960 a year are needed of a disc that keeps a rubber track on its wheels. One is screwed to each face of all four wheels of a small robot.

- Wheel: 34 mm wide, with four M4 threads in each face on a radius of 42 mm.
- Belt: 32 mm wide. Measured from the wheel's axis, its inner tooth tips are at 58.6 mm, the tooth roots at 61.1 mm and the ground at 65.6 mm.
- Bearings up to 65 mm across, and the cap that holds them, pass through the middle.
- Outside the disc, the cap's face must lie 2 mm from the wheel.
- When the robot turns on the spot, the belt pushes sideways with about 45 N.

The disc has to overlap the belt's edge without touching the duct floor. At 125 mm across it stands 1.4 mm above the tooth roots, covers the full side of the inner teeth and stays 3 mm off the ground.

The bore is 65.4 mm, so a bearing of 65 mm passes through after the disc is on. Four holes of 4.5 mm match the wheel's threads. The same disc then fits either face of every wheel, and the shop cuts one pattern.

It is cut by laser from 2 mm 5052 sheet, as the cap's position asks. Rims turned on both faces of the wheel would save the screws, but the belt couldn't then be slid on from the side. Two fine rings, 0.3 mm deep, are engraved on one face in the same set-up. The disc is tumbled, so that its edge doesn't cut the rubber, and anodised.

CAD program (build123d, mm):

```python
"""Wheel flange."""

import math
from build123d import *

CLEAR = {3: 3.4, 4: 4.5, 5: 5.5, 6: 6.6}  # clearance holes
WHEEL_SCREW_R = 42
WHEEL_SCREWS = 4
FLANGE_D, FLANGE_BORE, FLANGE_T = 125, 65.4, 2
FLANGE_RINGS, RING_GROOVE = (109, 118), 0.3  # diameters of the two fine rings on the disc's upper face, and their depth and width


def polar(r, degrees):
    return r * math.cos(math.radians(degrees)), r * math.sin(math.radians(degrees))


WHEEL_HOLES = [polar(WHEEL_SCREW_R, 360 * k / WHEEL_SCREWS) for k in range(WHEEL_SCREWS)]

with BuildPart() as flange:
    with BuildSketch():
        Circle(FLANGE_D / 2)
        Circle(FLANGE_BORE / 2, mode=Mode.SUBTRACT)
        with Locations(*WHEEL_HOLES):
            Circle(CLEAR[4] / 2, mode=Mode.SUBTRACT)
    extrude(amount=FLANGE_T)
    with BuildSketch(Plane.XY.offset(FLANGE_T)):
        for d in FLANGE_RINGS[::-1]:
            Circle((d + RING_GROOVE) / 2)
            Circle((d - RING_GROOVE) / 2, mode=Mode.SUBTRACT)
    extrude(amount=-RING_GROOVE, mode=Mode.SUBTRACT)

result = flange.part
```
